- A compound gear in a palm-sized robot's gearbox: it carries the worm wheel and drives the next wheel.
- Positions are along the axis from the gearbox's middle plane.
- It turns on a fixed steel pin, 1.5 mm in diameter, between case floors at −4.5 and +4.5 mm.
- Worm wheel: 2 mm wide, from −1 to +1, bore 2.95 mm. It turns with the pinion.
- Driven wheel: 28 teeth, module 0.4, 20°, profile shift −0.4, axis 7.6 mm away, rim from 2.8 to 4.3.
- Free radius round the pin: 3.5 mm.
- 425 rpm; up to 6 mN m when the motor stalls.
- Grease, room temperature.
- Yearly need: 300.

Centres of 7.6 mm at module 0.4 make 38 teeth in all, so 10 are left for the pinion. Ten teeth would be undercut; a shift of +0.4 nearly cures that and matches the wheel's −0.4.

Brass bar is turned, knurled and hobbed. The teeth fill only one end, 3.4 mm long, from the worm wheel's side face to 4.4 mm. They cover the driven rim, and their ends stop the worm wheel when it is pressed on.

The rest is a 3 mm knurled seat for the 2.95 mm bore. The tooth root is 3.3 mm across, so the hob runs out over the seat without touching it. The seat continues to the far floor: at 8.8 mm overall, the pinion has 0.1 mm of play at each end and needs no spacer.

The bore is 1.55 mm for a running fit on the pin, with a 0.3 mm lead-in at the seat end.

The part in build123d (millimetres):

```python
"""First pinion. Its toothed end is z = 0 and lies at +4.4 mm in the gearbox; the seat end, z = 8.8, lies at -4.4 mm."""

from math import acos, cos, degrees, pi, radians, sin, tan
from build123d import *

MODULE = 0.4
PRESSURE_ANGLE = 20
SHIFT = 0.4
PINION_TEETH = 10
GEAR_BORE = 1.55
JOURNAL_D = 3
PINION_L = 8.8
WORM_WHEEL_W = 2
LEAD_IN, EDGE = 0.3, 0.2  # on bores and shaft ends; on thin walls and outer edges
ON_AXIS = (Align.CENTER, Align.CENTER, Align.MIN)


def toward(start, length, angle):
    return (start[0] + length * cos(radians(angle)), start[1] + length * sin(radians(angle)))


def tip_radius(teeth, shift=0):
    return MODULE * (teeth / 2 + 1 + shift)


def gear_face(teeth, shift=0, backlash=0):
    """Involute teeth, the first on +x."""
    pitch, angle = MODULE * teeth / 2, radians(PRESSURE_ANGLE)
    base, tip, root = pitch * cos(angle), tip_radius(teeth, shift), pitch - MODULE * (1.25 - shift)
    half_at_base = (MODULE * (pi / 2 + 2 * shift * tan(angle)) - backlash) / (2 * pitch) + tan(angle) - angle
    radii = [base + (tip - base) * part for part in (0, 0.1, 0.35, 0.65, 1)]
    flank = [(r, degrees(half_at_base - tan(acos(base / r)) + acos(base / r))) for r in radii]
    foot, step = flank[0][1], 360 / teeth
    with BuildSketch(mode=Mode.PRIVATE) as face:
        with BuildLine():
            for middle in (i * step for i in range(teeth)):
                rising, falling = ([toward((0, 0), r, middle + way * half) for r, half in flank] for way in (-1, 1))
                Line(toward((0, 0), root, middle - foot), rising[0])
                Spline(*rising)
                ThreePointArc(rising[-1], toward((0, 0), tip, middle), falling[-1])
                Spline(*falling)
                Line(falling[0], toward((0, 0), root, middle + foot))
                ThreePointArc(*[toward((0, 0), root, middle + a) for a in (foot, step / 2, step - foot)])
        make_face()
    return face.sketch


FIRST_TOOTHED = (PINION_L - WORM_WHEEL_W) / 2
toothed = FIRST_TOOTHED

with BuildPart(mode=Mode.PRIVATE) as part:
    extrude(gear_face(PINION_TEETH, SHIFT), amount=toothed, dir=(0, 0, 1))
    Cylinder(JOURNAL_D / 2, PINION_L, align=ON_AXIS)
    chamfer(part.edges().group_by(Axis.Z)[-1], EDGE)
    with Locations((0, 0, PINION_L)):
        CounterSinkHole(GEAR_BORE / 2, GEAR_BORE / 2 + LEAD_IN, counter_sink_angle=90)

result = part.part
```
